On our fall guard an overhead boom bolts to the top of a post, so that it can come off for transport. This plate is the boom's half of that joint.

The datum is the post's centre line. Below lies the post's own flange, 104 mm square and 8 mm thick, with M8 threads 40 mm from the centre line both ways and a 46 mm square opening into the post, which is 60 mm square. Above, two upright steel tubes, 32 x 5 mm, are welded on, 18 mm to the left and right of the centre.

If the wearer falls, 2.4 kN pulls down on the boom, 468 mm ahead of the post. Nothing may stay bent afterwards, so keep stress under two thirds of yield. The tubes are closed at their other ends, and the welded boom is later coated in an oven, so they must be able to breathe. Ten a year.

The flanges' front edge overhangs the post and would give way, so the joint tips over the post's front wall, 30 mm ahead of the centre. About that wall the load has 2.4 kN x 438 mm = 1,051 N m. The two rear bolts are 70 mm from it, so each pulls about 7.5 kN, which is comfortable for M8.

The plate is the weaker part. It bends between the rear bolts and the tubes, a lever of 24 mm: 15.0 kN x 24 mm = 360 N m across 104 mm of width. Ahead of the tubes, 17.4 kN on a lever of 14 mm bends it less. At 8 mm thick the 360 N m give 325 MPa, over two thirds of yield even in S355. At 10 mm they give 208 MPa, under the 237 MPa that S355 allows. I take 10 mm and S355.

The outline follows the post's flange, 104 mm square with 8 mm corners. Four 9 mm holes clear the bolts.

A 10 mm hole under each tube lets it breathe in the oven. The holes are well inside the tube's 22 mm bore, away from the weld, and afterwards they open only into the post.

All of it is flat, so it is laser-cut in one go.

The part in FreeCAD (millimetres):

```python
"""Boom flange."""

import FreeCAD as App
import Part
from FreeCAD import Vector

SIDES = (1, -1)
CLEAR = {2: 2.4, 3: 3.4, 4: 4.5, 5: 5.5, 6: 6.6, 8: 9, 10: 11}
BOOM_FLANGE_T = 10
FLANGE = (104, 104)
FLANGE_BOLTS = (40, 40)
BOOM_X = 18


def corners(x, y):
    return [(a * x, b * y) for a in SIDES for b in SIDES]


size = FLANGE
bolts = FLANGE_BOLTS
thickness = BOOM_FLANGE_T

plate = Part.makeBox(size[0], size[1], thickness, Vector(-size[0] / 2, -size[1] / 2, 0))
plate = plate.makeFillet(8, [e for e in plate.Edges if e.BoundBox.ZLength > thickness / 2])

# vents for the tubes that are welded on
holes = [Part.makeCylinder(5, thickness, Vector(s * BOOM_X, 0, 0)) for s in SIDES]
holes += [Part.makeCylinder(CLEAR[8] / 2, thickness, Vector(x, y, 0)) for x, y in corners(*bolts)]

result = plate.cut(holes)
Part.show(result)
```
